- Datum: the wrist's middle on its flexion axis; x to the elbow, y away from the thumb, z out of the back of the hand, mm.
- The part covers a servo on top of a wrist exoskeleton and lets its heat out: 1.9 W in a 25 °C room.
- It stands on a bridge whose rim lies at z 44.5, from x −39.5 to −6.5 and y −28.5 to 19, with 4 mm corners at the far end. Its rear edge runs straight at x −6.5 from the far end to y −4.6, then slants in to x −10.3 at y −28.5. Three M2 screws come up from below at (−35, −19), (−35, 11.5) and (−11.2, 13.6).
- Servo under it: x −32 to −12, y −24.5 to 9.5, top z 58.3, with 3 mm upright corners. Rubber bushes hold its tail, so it shifts a little under load.
- A neighbouring cover abuts at y −28.5. A flat cable with its plug passes through there at x −22, just above the rim, and needs 6×4.
- Load: knocks against furniture.
- 1,000 a year.

Nothing but knocks loads this piece, so it is a PC-ABS moulding with 2 mm walls. The top is at z 61.5, which leaves 1.2 mm over most of the servo and about 0.4 at its far end, under the facet. Sloping facets at both ends and bevels front and rear take the corners off the box.

Heat sets the rest. Eight slots, each 3 mm wide, air the servo: five in the front wall and three in the far end. They run up through the front bevel and the far facet, so they are open in the direction in which the mould parts. Plain windows in the walls would need slides.

Three posts hold inserts for the screws from below. The two front posts are tied to the wall, and the rear one fills its corner. If it were round, the front post at y −19 would leave the servo 0.3 mm at the rim and, with its draft, 0.16 at the servo's top, which moulding tolerance and the give of the bushes can use up. So this post has a flat towards the servo, at x −32.55 at the rim and −32.4 at the servo's top; that leaves at least 0.4 mm, and 0.95 mm of plastic beside the insert. The bridge's post under it is round and leaves the servo 0.31 to 0.37 mm, so the bridge's designer is asked for a flat there too, at x −32.55, which leaves 0.55. An arch 7 wide and 4.2 high in the near wall lets the cable through.

The part in build123d (millimetres):

```python
"""Servo hood."""

import math
from build123d import *

AXIS_OFFSET = 22                    # the deviation axis lies this far ahead of the flexion axis
ARM_SIDE = 37                       # from the deviation axis to the housing's inner face
WALL = 2
DRAFT, RIB_DRAFT = 1, 0.6           # walls and ribs lean for the mould
EDGE = 1                            # radius of the outside edges
M2_SEAT = 3
LEG_FRONT = 14.5
LEG_REAR = 14
LEG_REAR_SLOPE = 0.2
LEG_INNER = 6.5
LEG_FACE = 27
LEG_WALL, SHOULDER_ROOF = 2.5, 3.5  # they carry the hand's push against a stop
SHOULDER_FRONT = -43.5
SHOULDER_REAR = -16
SHOULDER_TOP = 44
SWEEP = 0.16                        # the arch's rear face runs back as it crosses the wrist
RIM_Z = 44.5
HOOD_TOP = 61.5
NECK_Y = -(ARM_SIDE + LEG_INNER)
HOOD_FRONT, HOOD_REAR, HOOD_NEAR = -39.5, -6.5, -28.5
HOOD_FAR, HOOD_CORNER = 19, 4
HOOD_FACETS = [(-28.5, 50), (-27.3, 59.5), (-24, 61.5), (8, 61.5), (19, 57)]
HOOD_BEVEL_FRONT, HOOD_BEVEL_REAR = 3, 1.5
HOOD_SCREWS = [(-35, -19), (-35, 11.5), (-11.2, 13.6)]
ARCH_POST_D = 5.4
POST_FLAT_X = -32.55                # at the rim, the flat on the front post beside the servo
VENT, VENT_PITCH = 3, 4.8           # slots that air the servo, in the hood's front and far end
FRONT_VENTS, FRONT_VENT_AT, FAR_VENTS, FAR_VENT_AT = 5, (-36.9, -4, RIM_Z + 3), 3, (-24.5, 10, RIM_Z + 5)       # how many, and the middle of their sills' inner ends
PLUG_ARCH = (7, 4.2)                # through the walls of hood and shoulder cover


def tan(degrees):
    return math.tan(math.radians(degrees))


def level(z):
    return Plane.XY.offset(z)


def insert_seats(places, z, depth, diameter=M2_SEAT):
    """Tapered holes for inserts, from z upward."""
    with BuildPart() as seats:
        with Locations([(x, y, z) for x, y in places]):
            Cone(diameter / 2, diameter / 2 - depth * tan(RIB_DRAFT), depth, align=(Align.CENTER, Align.CENTER, Align.MIN))
    return seats.part


def sharp_edges(body, above):
    """The edges of a body that reach above a height and at which its faces meet at an angle."""
    def kinked(edge):
        middle = edge.position_at(0.5)
        first, second = (face.normal_at(middle) for face in body.faces() if edge in face.edges())
        return first.get_angle(second) > 10
    return [edge for edge in body.edges() if edge.bounding_box().max.Z > above + 0.1 and kinked(edge)]


def leg_edges(z, inset=0):
    """At height z: the leg's front and rear edge across it, and the shoulder's front, rear and top."""
    drop = LEG_FACE - z
    lean, top = drop * tan(DRAFT) - inset, SHOULDER_TOP + drop * tan(DRAFT) - inset * SHOULDER_ROOF / LEG_WALL
    return -LEG_FRONT - lean, LEG_REAR + drop * LEG_REAR_SLOPE - inset, SHOULDER_FRONT - lean, SHOULDER_REAR + drop * SWEEP - inset, top


def arch_rear(y):
    return min(SHOULDER_REAR + (y + ARM_SIDE + LEG_FACE) * SWEEP, HOOD_REAR)


def arch_outline(near, inset=0):
    """The bridge seen from above at its rim, from y = near to the far end."""
    knee = (HOOD_REAR - SHOULDER_REAR) / SWEEP - ARM_SIDE - LEG_FACE
    neck_front = leg_edges(LEG_INNER)[2]
    front = [(HOOD_FRONT, HOOD_NEAR)]
    if near < HOOD_NEAR:
        front.append((neck_front + (near - NECK_Y) * (HOOD_FRONT - neck_front) / (HOOD_NEAR - NECK_Y), near))
    with BuildSketch() as outline:
        Polygon((arch_rear(near), near), (HOOD_REAR, knee), (HOOD_REAR, HOOD_FAR), (HOOD_FRONT, HOOD_FAR), *front, align=None)
        if inset:
            offset(amount=-inset, kind=Kind.INTERSECTION)
        fillet(outline.vertices().group_by(Axis.Y)[-1], HOOD_CORNER - inset)
    return outline.sketch


def hood_posts():
    """The posts for the hood's screws, each tied to the nearest wall; the rear one fills its corner."""
    (x, y), rear, far = HOOD_SCREWS[2], HOOD_REAR - 1.3, HOOD_FAR - 1.3
    with BuildSketch() as posts:
        with Locations(HOOD_SCREWS):
            Circle(ARCH_POST_D / 2)
        with Locations([(HOOD_FRONT + 2.6, y) for _, y in HOOD_SCREWS[:2]]):
            Rectangle(2.6, 4)
        Polygon((x, y - WALL), (rear, y - WALL), (rear, far - WALL), (rear - WALL, far), (x - WALL, far), (x - WALL, y), align=None)
    return posts.sketch


def hood_body(inset=0):
    with BuildPart() as body:
        extrude(arch_outline(HOOD_NEAR, inset).moved(Pos(0, 0, RIM_Z)), HOOD_TOP - RIM_Z + 1, taper=1.5 * DRAFT)
        with BuildSketch(Plane.YZ):
            Polygon((HOOD_NEAR - 4, RIM_Z - 5), (HOOD_FAR + 4, RIM_Z - 5), *reversed(HOOD_FACETS), align=None)
            if inset:
                offset(amount=-inset, kind=Kind.INTERSECTION)
        extrude(amount=50, both=True, mode=Mode.INTERSECT)
        with BuildSketch(Plane.XZ):
            Polygon((HOOD_FRONT - 10, HOOD_TOP - HOOD_BEVEL_FRONT - 10), (HOOD_FRONT - 10, RIM_Z - 5), (HOOD_REAR + 10, RIM_Z - 5), (HOOD_REAR + 10, HOOD_TOP - HOOD_BEVEL_REAR - 10),
                    (HOOD_REAR - HOOD_BEVEL_REAR - 2, HOOD_TOP + 2), (HOOD_FRONT + HOOD_BEVEL_FRONT + 2, HOOD_TOP + 2), align=None)
            if inset:
                offset(amount=-inset, kind=Kind.INTERSECTION)
        extrude(amount=50, both=True, mode=Mode.INTERSECT)
    return body.part


def plug_arch():
    with BuildPart() as arch:
        with BuildSketch(level(RIM_Z)):
            with Locations((-AXIS_OFFSET, HOOD_NEAR)):
                Rectangle(PLUG_ARCH[0], 2 * WALL + 1)
        extrude(amount=PLUG_ARCH[1], taper=2 * DRAFT)
    return arch.part


def hood_vents():
    """Open upward through the front bevel and the far facet, so that the mould needs no slide."""
    with BuildPart() as vents:
        for at, outward, count in ((FRONT_VENT_AT, (-1, 0, 0), FRONT_VENTS), (FAR_VENT_AT, (0, 1, 0), FAR_VENTS)):
            with BuildSketch(Plane(at, x_dir=outward)):
                with GridLocations(0, VENT_PITCH, 1, count):
                    Rectangle(10, VENT, align=(Align.MIN, Align.CENTER))
            extrude(amount=HOOD_TOP + 1 - at[2], taper=-DRAFT)
    return vents.part


with BuildPart() as hood:
    add(hood_body())
    fillet(sharp_edges(hood.part, RIM_Z), EDGE)
    with BuildPart(mode=Mode.SUBTRACT) as room:
        add(hood_body(WALL))
        fillet(sharp_edges(room.part, RIM_Z), EDGE)
    with BuildPart():
        with BuildSketch(level(RIM_Z)):
            add(hood_posts())
        extrude(amount=HOOD_TOP - RIM_Z, taper=-RIB_DRAFT)
        with BuildSketch(level(RIM_Z)):         # a flat keeps the first post clear of the servo
            with Locations((POST_FLAT_X, HOOD_SCREWS[0][1])):
                Rectangle(WALL, ARCH_POST_D, align=(Align.MIN, Align.CENTER))
        extrude(amount=HOOD_TOP - RIM_Z, taper=RIB_DRAFT, mode=Mode.SUBTRACT)
        add(hood_body(0.6), mode=Mode.INTERSECT)
    add([insert_seats(HOOD_SCREWS[:1], RIM_Z, 14.5), insert_seats(HOOD_SCREWS[1:], RIM_Z, 12), plug_arch(), hood_vents()], mode=Mode.SUBTRACT)

result = hood.part
```
